- The vertical shaft of a tapping arm's elbow. It is fixed in the block above and turns in the housing below.
- Heights are from its lower end.
- Two needle-bearing inner rings, 30 bore and 18 wide, pressed on at 2.5 to 20.5 and 101.5 to 119.5. Both go on from below.
- A thrust bearing of 30 bore lies at 120 to 136 and carries the weight.
- Block: its underside is at 136, with a 25 mm bore 52 deep, chamfered 1 mm at its mouth for the shaft's run-out. Two M8 set screws come from the front at 153 and 169.
- A brass lock pad grips between 25 and 97 with up to 30 N m.
- An end cap is held by three M4 screws on a 21 mm circle.
- A 7 mm mains cord with a 9.4 mm stop passes up the middle.
- Bending: about 245 N m at the block's underside, with a 200 N hand on the head.
- 300 a year.

Bending at the block decides the section. The 25 mm spigot has a run-out of 24.4 mm there, and a 10 mm bore for the cord. Its section modulus is about 1,380 mm³, so 245 N m gives 177 MPa. C45 steel carries that, and an R1.5 run-out avoids a sharp corner. The run-out widens to 27.4 mm at the shoulder, but the block's chamfer opens only to 27, so its edge lands on the curve and holds the block about 0.01 mm off. A 1.5 mm chamfer in the block clears it.

The shaft is turned, drilled from both ends, milled, and ground between centres so that journals and spigot share one axis.

The journals are 30.015 mm for a press fit. Between them the shaft is relieved to 29.8, so the upper ring is pressed only over the two short journals and slides freely between. The lock pad grips this relieved length.

A flat 28 mm long and 1.5 deep gives both set screws a square seat and keeps their burrs out of the spigot's fit.

CAD program (CadQuery, mm):

```python
"""Elbow shaft."""

import math
import cadquery as cq

LEAD_IN = 0.5
DRILL_POINT = 140
PITCH = {3: 0.5, 4: 0.7, 5: 0.8, 6: 1, 8: 1.25, 10: 1.5}
TAP_DRILL = {3: 2.5, 4: 3.3, 5: 4.2, 6: 5, 8: 6.8, 10: 8.5}
THRUST_BORE = 30
THRUST_H = 16
NECK_TOP = 54
BEARING_TIGHT = 0.015  # m5 journals
SHAFT_D = THRUST_BORE
JOURNAL_D = SHAFT_D + BEARING_TIGHT
RELIEF_W, RELIEF_DEPTH = 2, 0.3  # run-out for the grinding wheel
RELIEF_R = 1.5  # rounds it where the arm's moment bends the shaft
WAIST_D, WAIST_IN = 29.8, 21  # the inner rings slide freely between their journals
HOUSING_H = 122
WASHER_SEAT = 2
CAP_PCD, CAP_SCREW, CAP_SCREWS, CAP_THREAD = 21, 4, 3, 12
SPIGOT_D, SPIGOT_L, SPIGOT_PLAY = 25, 50, 0.02
FLAT_Z, FLAT_L, FLAT_DEPTH = 25, 28, 1.5  # on the spigot
CORD_WAY_D = 10
HOUSING_Z = NECK_TOP + THRUST_H - WASHER_SEAT
POST_H = HOUSING_Z + HOUSING_H
JOURNAL_L = POST_H - NECK_TOP


def polar(radius, degrees):
    return radius * math.cos(math.radians(degrees)), radius * math.sin(math.radians(degrees))


def circle_of(radius, count, first=0):
    return [polar(radius, first + 360 * k / count) for k in range(count)]


def point_length(d):
    return d / 2 / math.tan(math.radians(DRILL_POINT / 2))


def tapped_hole(d, depth):
    """A cutter for a blind thread up from z = 0, drilled three pitches deeper."""
    core, drilled = TAP_DRILL[d] / 2, depth + 3 * PITCH[d]
    return (
        cq.Workplane("XZ")
        .polyline([(0, 0), (d / 2, 0), (d / 2, depth), (core, depth), (core, drilled), (0, drilled + point_length(2 * core))])
        .close()
        .revolve(360, (0, 0), (0, 1))
    )


top, spigot = JOURNAL_L + SPIGOT_L, SPIGOT_D - SPIGOT_PLAY
journal_r, spigot_r, waist_r, bore_r = JOURNAL_D / 2, spigot / 2, WAIST_D / 2, CORD_WAY_D / 2
low, high = WAIST_IN, HOUSING_H - WAIST_IN
edge = 2 * LEAD_IN
centre_depth = LEAD_IN * math.sqrt(3)  # 60 degree centres at both ends

# a round run-out where the spigot meets its shoulder
relief_r = spigot_r - RELIEF_DEPTH + RELIEF_R
relief_z = JOURNAL_L + RELIEF_R
relief_top = relief_z + math.sqrt(RELIEF_R**2 - (RELIEF_R - RELIEF_DEPTH) ** 2)

shaft = (
    cq.Workplane("XZ")
    .moveTo(bore_r + LEAD_IN, 0)
    .lineTo(journal_r - edge, 0)
    .lineTo(journal_r, edge)
    .lineTo(journal_r, low)  # journals for two inner rings and 51206
    .lineTo(waist_r, low + RELIEF_W)
    .lineTo(waist_r, high - RELIEF_W)
    .lineTo(journal_r, high)
    .lineTo(journal_r, JOURNAL_L)
    .lineTo(relief_r, JOURNAL_L)
    .threePointArc((relief_r - RELIEF_R, relief_z), (spigot_r, relief_top))
    .lineTo(spigot_r, top - edge)
    .lineTo(spigot_r - edge, top)
    .lineTo(bore_r + LEAD_IN, top)
    .lineTo(bore_r, top - centre_depth)
    .lineTo(bore_r, centre_depth)
    .close()
    .revolve(360, (0, 0), (0, 1))
)

flat = cq.Workplane("XY", origin=(SPIGOT_D / 2 - FLAT_DEPTH, 0, JOURNAL_L + FLAT_Z)).box(
    SPIGOT_D, SPIGOT_D, FLAT_L, centered=(False, True, True)
)
shaft = shaft.cut(flat)

for x, y in circle_of(CAP_PCD / 2, CAP_SCREWS, 180):
    shaft = shaft.cut(tapped_hole(CAP_SCREW, CAP_THREAD).translate((x, y, 0)))

result = shaft
```
